- Four keeper plates hold a grinder's wheelhead to the column from behind its square ways. This part is the running face between a keeper and the steel way.
- Datum: the keeper's inner edge, at mid-height. The keeper is 64 x 64 mm, with 3 mm corners. The way's ground rear face begins 34 mm from the datum and goes on past the keeper's outer edge.
- An oil hole of 4 mm opens in the keeper 49 mm from the datum.
- The gap between keeper and way is 1.53 mm, of which 0.03 mm is running clearance. A steel shim between keeper and head, drawn 1.5 mm thick, is fitted at assembly to give this clearance.
- Load: the 280 kg head has its centre of mass about 275 mm in front of its lifting screw (an estimate), and bears on the front of the ways about 333 mm below the upper keepers. Each upper one takes 2750 N x 275/333/2 = 1.1 kN.
- Speed 480 mm/min, in steps down to 0.01 mm; metered way oil.
- 800 a year.

The head moves in steps of 0.01 mm, so the face must start to slide without a jerk. Filled PTFE does that, because its friction at rest is hardly higher than in motion. It is glued to the keeper, where no screw head can touch the way. PTFE takes glue only where it is etched, so the strip is cut from sheet with one etched side, and that side goes to the keeper.

The strip is 1.5 mm thick. The glue under it adds about 0.1 mm, which is more than the 0.03 mm running clearance, so with the shim as drawn, 1.5 mm thick, the keeper would bind. Grinding can only thin a shim, so it must be cut from 2 mm sheet instead, and ground to fit after the strip is glued on, to about 1.6 mm. The strip is 28 mm wide and centred on the oil hole, so it stays 1 mm inside the way's face and 1 mm inside the keeper's edge. Its length is the keeper's full 64 mm.

A slot 4 mm wide and 44 mm long spreads the oil up and down from the hole. It goes right through the strip, so one punching die cuts it together with the outline. A laser must not be used: it turns PTFE into poisonous fumes. The slot stops 10 mm short of each end, or the oil would run straight out.

About 1610 mm² of running face remain: 1100 N/1610 mm² = 0.7 MPa.

The part in FreeCAD (millimetres):

```python
"""Keeper liner."""

import FreeCAD as App
import Part
from FreeCAD import Vector

LINER = 1.5
LINER_W = 28
OIL_HOLE = 4
KEEPER_SIZE = (64, 64, 20)
KEEPER_OIL = (49, KEEPER_SIZE[2], 0)

x, half = KEEPER_OIL[0], KEEPER_SIZE[1] / 2

liner = Part.makeBox(LINER_W, LINER, 2 * half, Vector(x - LINER_W / 2, -LINER, -half))
corners = [e for e in liner.Edges if e.BoundBox.YLength > LINER / 2]
liner = liner.makeFillet(3, corners)

# oil groove
r = OIL_HOLE / 2
end = half - 10 - r  # centre of the round ends
groove = Part.Wire([
    Part.LineSegment(Vector(x + r, 0, -end), Vector(x + r, 0, end)).toShape(),
    Part.Arc(Vector(x + r, 0, end), Vector(x, 0, end + r), Vector(x - r, 0, end)).toShape(),
    Part.LineSegment(Vector(x - r, 0, end), Vector(x - r, 0, -end)).toShape(),
    Part.Arc(Vector(x - r, 0, -end), Vector(x, 0, -end - r), Vector(x + r, 0, -end)).toShape(),
])
liner = liner.cut(Part.Face(groove).extrude(Vector(0, -LINER, 0)))

result = liner
Part.show(result)
```
